A photon counter reads single wells of a microplate from above. The part between counter and measuring head must focus the returning light and block light from neighbouring wells.

- Wells are 9 mm apart and 6.6 mm wide. An objective of 25 mm focal length sends their light up as a parallel beam.
- Lens to be held: plano-convex, 15 mm across, 5.4 mm thick, focal length 20 mm, flat side up. Its focus lies about 16.4 mm above the flat side.
- Below: an M20 x 1 hole through a 6 mm cover. A filter slide runs 0.4 mm under that cover.
- Above: the counter's M20 x 1 nose, 4 mm long. The counter weighs 270 g, is 100 mm tall and has no other support.
- Transport by van: assume 5 g sideways.
- No room light may reach the counter.
- 400 instruments a year, one in each.

The counter may see less than 6.6 mm of the plate. A 3.2 mm hole at the lens's focus shows 3.2 x 25/20 = 4.0 mm, which leaves 1.3 mm on each side in the focal plane.

The hole must be centred on the lens, so both are turned in one piece of 6061-T6, anodised black. The hole is a 1 mm thick web left between the two bores, 15.5 to 16.5 mm above the lens's flat side, which puts the focus within it.

The lower M20 x 1 end is 6 mm long and finishes flush with the cover, clear of the filter slide. The lens fits inside it in a 15.1 mm seat and is glued in at its rim, as the seat is open below. The 24 mm body seats on the cover, and its inner thread is 5 mm deep, so the counter's 4 mm nose screws fully home and its shoulder shuts the joint.

At 5 g the counter pushes with 0.27 x 49 = 13 N, about 75 mm above the thread relief. That gives 990/357 = 3 MPa there.

CAD program (CadQuery, mm):

```python
"""Counter port. Its lens images the well on a field stop, which keeps the neighbours' light from the counter.

z = 0 is the shoulder that seats on the cover; the lens's flat side lies at z = -0.5.
"""

import cadquery as cq

PITCH = {3: 0.5, 4: 0.7, 5: 0.8, 8: 1, 20: 1}
TUBE_D = 24
SPIGOT = 6
PORT_L = 24
LENS_D = 15
BORE = 13
LENS_SEAT = 5.5
FIELD_STOP, FIELD_STOP_Z, COUNTER_THREAD = 3.2, 15, 4  # the counter sees 4 mm of the well


def drill(body, d, depth=10):
    return body.faces(">Z").workplane(origin=(0, 0, PORT_L)).hole(d, depth)


def tap(body, m, depth):
    """A blind thread, with its core drilled three pitches deeper."""
    body = drill(body, m, depth)
    return drill(body, m - PITCH[m], depth + 3 * PITCH[m])


def lathe(points):
    """A body turned about z from (radius, z) points."""
    return cq.Workplane("XZ").polyline(points).close().revolve(360, (0, 0, 0), (0, 1, 0))


def spigot(seat):
    """The lower M20 x 1 end, with its relief and lens seat, from the bore outward."""
    r = LENS_D / 2 + 0.05
    return [(BORE / 2, seat - SPIGOT), (r, seat - SPIGOT), (r, -SPIGOT), (9.4, -SPIGOT), (10, 0.6 - SPIGOT), (10, -2), (9.3, -2), (9.3, 0), (TUBE_D / 2, 0)]


r = TUBE_D / 2
port = lathe([*spigot(LENS_SEAT), (r, PORT_L), (FIELD_STOP / 2, PORT_L), (FIELD_STOP / 2, FIELD_STOP_Z), (BORE / 2, FIELD_STOP_Z)])
port = tap(port, 20, COUNTER_THREAD + 1)

result = port
```
